This hinged hoop holds the flask on the turning shaft of a rotary evaporator. It swings behind the bead at the flask's mouth, and a nut then pulls it tight. Lengths are from the hinge axis, along the shaft toward the flask.

- Hinge: two fixed 6 mm trunnions on the nut, 49.8 mm over their ends, which are bevelled. The nut is 42.6 mm across there, with a 0.7 mm spring washer on each side.
- The hoop must go on without tools or loose pins, and swing 100°. The nut's nose reaches 31.1 mm from the hinge axis.
- Flask: neck 27.6 mm across, bead 32.4 mm. The bead's back slopes down to the neck between 30 and 32 mm.
- Pull: 280 N along the shaft.
- Turning, it must stay within 33 mm of the shaft's axis to clear the bath's cover.
- Hot water, steam and solvent drips.
- 1,500 a year.

To go on without loose pins, the hoop's own arms have to spring over the trunnions. That asks for a tough plastic which is still stiff under 280 N: PA6-GF30, moulded, with the 6.3 mm eyes drilled afterwards.

Each arm opens 2.8 mm. With 3.6 mm of thickness at the root and 31.6 mm of length to the eye the strain is 1.5 × 3.6 × 2.8 / 31.6² = 1.5 %, which this nylon bears if the corner at the root is rounded. A sharp inner corner between arm and plate would at least double the strain there, to 3 % or more: about where the dry nylon breaks. So that corner has a radius of 1.5 mm, which lies to the side of the nut's nose and clears it. The peak is then about 1.4 × 1.5 = 2.1 %, which the nylon bears for a single fitting.

The plate lies 31.6 mm from the hinge, so it passes the nut's nose by 0.5 mm and lands on the sloping back of the bead. Its open notch is 28.6 mm wide: 0.5 mm a side round the neck, with nearly 2 mm of bead to hold on each side.

The plate is 3.5 mm thick. Each side carries 140 N at the notch's edge, 9.2 mm from the middle of its arm: 140 × 9.2 / (16 × 3.5² / 6) = 39 MPa.

Square rear corners would sweep a radius of 35 mm. Rounded to 15 mm, they sweep 29 mm.

CAD program (OpenSCAD, mm):

```openscad
// Flask hoop. Its arms spring over the release nut's trunnions; the plate's notch goes round the flask's neck, behind its lip.

$fn = 96;
eps = 0.01;

DRAFT = 1;
HOOP_AT = 95;
HOOP_EYE = 6.3;
FLASK_AT = 121;
LIP_H = 5;

RELEASE_R = 21.5;
HOOP_Z = FLASK_AT + LIP_H + 0.6 - HOOP_AT;
HOOP_T = 3.5;
HOOP_R = 25.4;
HOOP_ARM = 7;
HOOP_NOTCH = 14.3;
ROOT = 1;  // the arms' overlap into the plate
ROOT_R = 1.5;  // inner corner between arm and plate, stretched when the arm opens

function xy(p) = [p.x, p.y];
function unit(v) = v / norm(v);

// Points along the arc of radius r at corner p, between its neighbours a and b.
function arc(a, p, b, r) =
    let (u = unit(a - p), v = unit(b - p),
         half = acos(u * v) / 2,
         c = p + unit(u + v) * r / sin(half),
         start = p + u * r / tan(half) - c,
         from = atan2(start.y, start.x),
         sweep = sign(cross(-u, v)) * (180 - 2 * half),
         n = $fn / 4)
    [for (i = [0:n]) c + r * [cos(from + sweep * i / n), sin(from + sweep * i / n)]];

// Corners [x, y, radius] become arcs; points [x, y] stay sharp.
function rounded(points) =
    let (n = len(points),
         out = [for (k = [0:n - 1])
             each len(points[k]) == 3
                 ? arc(xy(points[(k + n - 1) % n]), xy(points[k]), xy(points[(k + 1) % n]), points[k][2])
                 : [points[k]]],
         m = len(out))
    [for (k = [0:m - 1]) if (norm(out[k] - out[(k + 1) % m]) > 1e-6) out[k]];

// The plate's outline, drawn in by d all round.
function plate_outline(d) = rounded([
    [-HOOP_R + 1 + d, -HOOP_R + d, 15 - d],
    [14 - d, -HOOP_R + d, 4 - d],
    [14 - d, -HOOP_NOTCH - d, 3 - d],
    [-HOOP_NOTCH - d, -HOOP_NOTCH - d, HOOP_NOTCH + d],
    [-HOOP_NOTCH - d, HOOP_NOTCH + d, HOOP_NOTCH + d],
    [14 - d, HOOP_NOTCH + d, 3 - d],
    [14 - d, HOOP_R - d, 4 - d],
    [-HOOP_R + 1 + d, HOOP_R - d, 15 - d]
]);

module plate() {
    bottom = plate_outline(0);
    top = plate_outline(HOOP_T * tan(DRAFT));
    n = len(bottom);
    polyhedron(
        points = [
            for (p = bottom) [p.x, p.y, HOOP_Z],
            for (p = top) [p.x, p.y, HOOP_Z + HOOP_T]
        ],
        faces = [
            [for (i = [0:n - 1]) i],
            [for (i = [0:n - 1]) 2 * n - 1 - i],
            for (i = [0:n - 1]) let (j = (i + 1) % n) each [[i, i + n, j + n], [i, j + n, j]]
        ],
        convexity = 4
    );
}

module arm() {
    intersection() {
        rotate([90, 0, 0])
            linear_extrude(2 * HOOP_R, center = true)
                polygon(rounded([
                    [-HOOP_ARM - 1, HOOP_Z + ROOT],
                    [-HOOP_ARM - 1, HOOP_Z],
                    [-HOOP_ARM, -HOOP_ARM, HOOP_ARM - 0.5],
                    [HOOP_ARM, -HOOP_ARM, HOOP_ARM - 0.5],
                    [HOOP_ARM + 1, HOOP_Z],
                    [HOOP_ARM + 1, HOOP_Z + ROOT]
                ]));
        rotate([90, 0, 90])
            linear_extrude(20, center = true)
                polygon(rounded([
                    [RELEASE_R + 0.2 - ROOT_R, HOOP_Z + ROOT],
                    [RELEASE_R + 0.2 - ROOT_R, HOOP_Z + eps],
                    [RELEASE_R + 0.2, HOOP_Z + eps, ROOT_R],
                    [RELEASE_R + 0.65, -HOOP_ARM],
                    [HOOP_R - 0.6, -HOOP_ARM],
                    [HOOP_R - 0.1, HOOP_Z],
                    [HOOP_R - 0.1, HOOP_Z + ROOT]
                ]));
    }
}

module hoop() {
    difference() {
        union() {
            plate();
            arm();
            mirror([0, 1, 0]) arm();
        }
        rotate([90, 0, 0])
            cylinder(d = HOOP_EYE, h = 2 * HOOP_R + 2 * eps, center = true);
    }
}

hoop();
```
